- Ties the lower ends of a saw head's two slides together and carries the spindle housing underneath.
- Datum: midway between the slides; y runs rearward.
- Slides: 449.5 × 29.5, at y = ±271, with M16 screws at x = ±130 and ±190.
- Housing: two pads, 170 wide, at y = −125 and 115. M16 screws at x = ±58; 12 mm dowels at (−58, −97) and (58, 87).
- Blade hood: against a front edge at y = −320, M10 at x = ±80 and ±200. Belt guard: against a rear edge at y = 335, M8 at x = ±100.
- A 12 mm trip rod passes at (365, −270) and needs steadying.
- The cut puts about 9 kN up on the front pad and 5 kN down on the rear one.
- Spray. 60 a year.

The plate sets the spindle's line, so it needs flat seats, but only where something bears. I cut it by laser from 25 mm S235 and grind shallow seats: two strips on top for the slides and one below for the housing. The rest stays as rolled.

Between the slides it acts as a beam of 542 span. The pad loads bend it with about 0.76 kN m, or 18 MPa through the front row of holes, so it hardly tilts the blade. The thickness also leaves 7 mm above and below the M10 threads in its front edge.

The screw holes are 17.5 mm, and two reamed holes fix the housing's place. They are made last, through plate and housing together, so that the pair always goes back the same way.

A small ear at the front right carries a 13 mm hole for the trip rod. It saves a separate bracket.

CAD program (CadQuery, mm):

```python
"""Bottom plate."""

import cadquery as cq

BOTH = (-1, 1)
GRIND, SEAT_GRIND = 0.25, 0.5  # come off each ground face of bright stock, and off the seats that are ground in plate
SEAT_SPARE = 4
CARRIAGE_GAP = 430
CARRIAGE_T = 30
CHEEK_Y = CARRIAGE_GAP / 2 - SEAT_GRIND + CARRIAGE_T
GUIDE_GROOVE_Y = 27
SOLE_W, SOLE_T, SOLE_Y = 450, 25, (-320, 335)
TOP_X = (-225, 460)
SLIDE_Y = CHEEK_Y - SEAT_GRIND + GUIDE_GROOVE_Y
SLIDE_T = 30 - 2 * GRIND
SOLE_BOLT_X = (-190, -130, 130, 190)
LIFT_ROD_D = 12
LIFT_ROD_AT = (365, -270)
SOLE_EAR = 40  # steadies the lift trip rod's foot
GUARD_SCREW_X = (-100, 100)
PAD_W = 170
PAD_Y = (-125, 115)
PAD_BOLT_X = 58
HOOD_BOLT_X = (-200, -80, 80, 200)
ISO = {
    8: {"pitch": 1.25, "core": 6.8, "clear": 9},
    10: {"pitch": 1.5, "core": 8.5, "clear": 11},
    16: {"pitch": 2, "core": 14, "clear": 17.5},
}


def tapped(m, depth):
    """A blind tapped hole with its pilot drill's point, running along +y from the origin."""
    core, drill_depth = ISO[m]["core"], depth + 3 * ISO[m]["pitch"]
    return (
        cq.Workplane("XY")
        .polyline([
            (0, 0),
            (m / 2, 0),
            (m / 2, depth),
            (core / 2, depth),
            (core / 2, drill_depth),
            (0, drill_depth + 0.3 * core),
        ])
        .close()
        .revolve(360, (0, 0), (0, 1))
    )


SOLE_BOLTS = [(x, s * SLIDE_Y) for s in BOTH for x in SOLE_BOLT_X]
PAD_BOLTS = [(s * PAD_BOLT_X, y) for y in PAD_Y for s in BOTH]
PAD_DOWEL_D = 12
PAD_DOWEL_Y = 28
PAD_DOWELS = [(s * PAD_BOLT_X, y - s * PAD_DOWEL_Y) for s, y in zip(BOTH, PAD_Y)]

TOP_PLATE_SEATS = (
    cq.Workplane("XY", origin=(0, 0, SOLE_T - SEAT_GRIND))
    .pushPoints([(0, s * SLIDE_Y) for s in BOTH])
    .rect(2 * (TOP_X[1] + SEAT_SPARE), SLIDE_T + 2 * SEAT_SPARE)
    .extrude(SEAT_GRIND)
)
PAD_SEAT = (
    cq.Workplane("XY")
    .rect(PAD_W + 2 * SEAT_SPARE, 2 * (SOLE_Y[1] + SEAT_SPARE))
    .extrude(SEAT_GRIND)
)

ear_x, ear_y = (at + SOLE_EAR / 2 for at in LIFT_ROD_AT)

plate = (
    cq.Workplane("XY")
    .polyline([
        (-SOLE_W / 2, SOLE_Y[0]),
        (ear_x, SOLE_Y[0]),
        (ear_x, ear_y),
        (SOLE_W / 2, ear_y),
        (SOLE_W / 2, SOLE_Y[1]),
        (-SOLE_W / 2, SOLE_Y[1]),
    ])
    .close()
    .extrude(SOLE_T)
    .edges("|Z")
    .fillet(SOLE_T / 2)
    .cut(TOP_PLATE_SEATS)
    .cut(PAD_SEAT)
)

plate = (
    plate
    .pushPoints(SOLE_BOLTS + PAD_BOLTS).circle(ISO[16]["clear"] / 2).cutBlind(SOLE_T)
    .pushPoints(PAD_DOWELS).circle(PAD_DOWEL_D / 2).cutBlind(SOLE_T)
    .pushPoints([LIFT_ROD_AT]).circle((LIFT_ROD_D + 1) / 2).cutBlind(SOLE_T)
)

guard_screw_hole = tapped(8, 18).rotate((0, 0, 0), (0, 0, 1), 180)
for x in GUARD_SCREW_X:
    plate = plate.cut(guard_screw_hole.translate((x, SOLE_Y[1], SOLE_T / 2)))

hood_bolt_hole = tapped(10, 20)
for x in HOOD_BOLT_X:
    plate = plate.cut(hood_bolt_hole.translate((x, SOLE_Y[0], SOLE_T / 2)))

result = plate
```
